A hydraulic motor leaves the works with a little oil inside and must arrive clean. Each of its two hose ports needs a closure that the customer unscrews by hand and throws away.

- Port: G3/8 thread (16.66 mm, pitch 1.337), 12.5 mm of full thread, with a flat seat 25 mm across, sunk 0.5 mm into the cover.
- The two ports stand 29.5 mm apart, and fingers must get round each closure.
- It may stand up to 12 mm above the seat.
- It holds back dirt and drips only; there is no pressure.
- Mineral oil, outdoor storage, knocks in transit.
- 10,000 a year.

At 10,000 a year a moulded plug pays for its tool, and polypropylene resists oil and knocks. Outdoors the plain grade turns brittle in sunlight and frost, so the plug is moulded in an impact copolymer, coloured with carbon black. Moulding asks for even walls, so the plug is hollow nearly everywhere.

The threaded shank is 9 mm long and cored to 13 mm. Above it, four pockets leave a rim, a hub and crossed webs 1.6 mm thick, and the hub is cored from below. Solid, the head would sink and cool slowly. Pockets, cores and rim have 1° of draft.

A 24 mm flange lies on the port's flat seat and keeps dirt out. It fits the 25 mm recess with 0.5 mm to spare all round. The head is 23 mm across with 80 fine ribs for grip, which leaves over 5 mm between neighbouring plugs. It stands 8.5 mm above the seat.

The model, in FreeCAD:

```python
"""Port plug. The flange's underside lies on z = 0; G3/8 thread on the shank."""

import FreeCAD as App
import Part
from FreeCAD import Vector
from math import asin, cos, degrees, radians, sin, tan

PORT_D = 16.66
PORT_PITCH = 1.337
PLUG_D, PLUG_H, PLUG_RIM_D, PLUG_HUB_D, PLUG_EDGE = 23, 8.5, 18.8, 9.5, 0.6
FLANGE_D, PLUG_WALL, PLUG_FILLET, RIBS, RIB_H = 24, 1.6, 0.5, 80, 0.25
SHANK_L, SHANK_BORE, DRAFT = 9, 13, 1


def polar(r, angle, z=0):
    return Vector(r * cos(radians(angle)), r * sin(radians(angle)), z)


def turned(profile):
    """A solid of revolution from (radius, z) corners."""
    points = [Vector(r, 0, z) for r, z in profile]
    face = Part.Face(Part.makePolygon(points + points[:1]))
    return face.revolve(Vector(0, 0, 0), Vector(0, 0, 1), 360)


slope, tip = tan(radians(DRAFT)), 0.7 * PORT_PITCH
hollow_r, head_r = PLUG_HUB_D / 2 - PLUG_WALL, PLUG_D / 2

# centres of a pocket's rounded corners, as radius and angle from the web
corner_r = 1.5 * PLUG_FILLET
rim_r, hub_r = PLUG_RIM_D / 2 - corner_r, PLUG_HUB_D / 2 + corner_r
rim_a = degrees(asin((PLUG_WALL / 2 + corner_r) / rim_r))
hub_a = degrees(asin((PLUG_WALL / 2 + corner_r) / hub_r))


def outline(r, z):
    """Outline of the pocket between +x and +y, with corners of radius r."""
    corners = [
        (polar(hub_r, hub_a, z), 180 + hub_a, 270),
        (polar(rim_r, rim_a, z), -90, rim_a),
        (polar(rim_r, 90 - rim_a, z), 90 - rim_a, 180),
        (polar(hub_r, 90 - hub_a, z), 180, 270 - hub_a),
    ]
    a, b, c, d = [[centre + polar(r, angle) for angle in (start, (start + end) / 2, end)]
                  for centre, start, end in corners]
    curves = [
        Part.Arc(*a),
        Part.LineSegment(a[2], b[0]),
        Part.Arc(*b),
        Part.Arc(b[2], polar(rim_r + r, 45, z), c[0]),
        Part.Arc(*c),
        Part.LineSegment(c[2], d[0]),
        Part.Arc(*d),
        Part.Arc(d[2], polar(hub_r - r, 45, z), a[0]),
    ]
    return Part.Wire([curve.toShape() for curve in curves])


# four pockets leave the hub and the crossed webs
pocket = Part.makeLoft([outline(corner_r - slope * (PLUG_H - PLUG_WALL), PLUG_WALL), outline(corner_r, PLUG_H)], True, True)
pocket = pocket.makeFillet(PLUG_FILLET, [e for e in pocket.Edges if e.CenterOfMass.z < PLUG_WALL + 0.01])
pockets = [pocket.rotated(Vector(0, 0, 0), Vector(0, 0, 1), 90 * k) for k in range(4)]

# ribbed rim
sections = []
for z in (PLUG_WALL, PLUG_H):
    points = [polar(head_r - RIB_H * (k % 2) - slope * (z - PLUG_WALL), k * 180 / RIBS, z) for k in range(2 * RIBS)]
    sections.append(Part.makePolygon(points + points[:1]))
plug = Part.makeLoft(sections, True, True)
plug = plug.cut(turned([(head_r - PLUG_EDGE, PLUG_H), (head_r + PLUG_EDGE, PLUG_H), (head_r + PLUG_EDGE, PLUG_H - 2 * PLUG_EDGE)]))
plug = plug.fuse(turned([(0, PLUG_WALL), (FLANGE_D / 2 - slope * PLUG_WALL, PLUG_WALL), (FLANGE_D / 2, 0), (PORT_D / 2, 0),
                         (PORT_D / 2, tip - SHANK_L), (PORT_D / 2 - tip / 2, -SHANK_L), (0, -SHANK_L)]))
for pocket in pockets:
    plug = plug.cut(pocket)

# shank and hub are cored from below
hollow = turned([(0, -SHANK_L), (SHANK_BORE / 2 + slope * SHANK_L, -SHANK_L), (SHANK_BORE / 2, 0), (hollow_r + slope * PLUG_H, 0),
                 (hollow_r, PLUG_H - PLUG_WALL), (0, PLUG_H - PLUG_WALL)])
hollow = hollow.makeFillet(PLUG_FILLET, [e for e in hollow.Edges
                                         if isinstance(e.Curve, Part.Circle) and e.CenterOfMass.z > -SHANK_L / 2])

result = plug.cut(hollow)
Part.show(result)
```
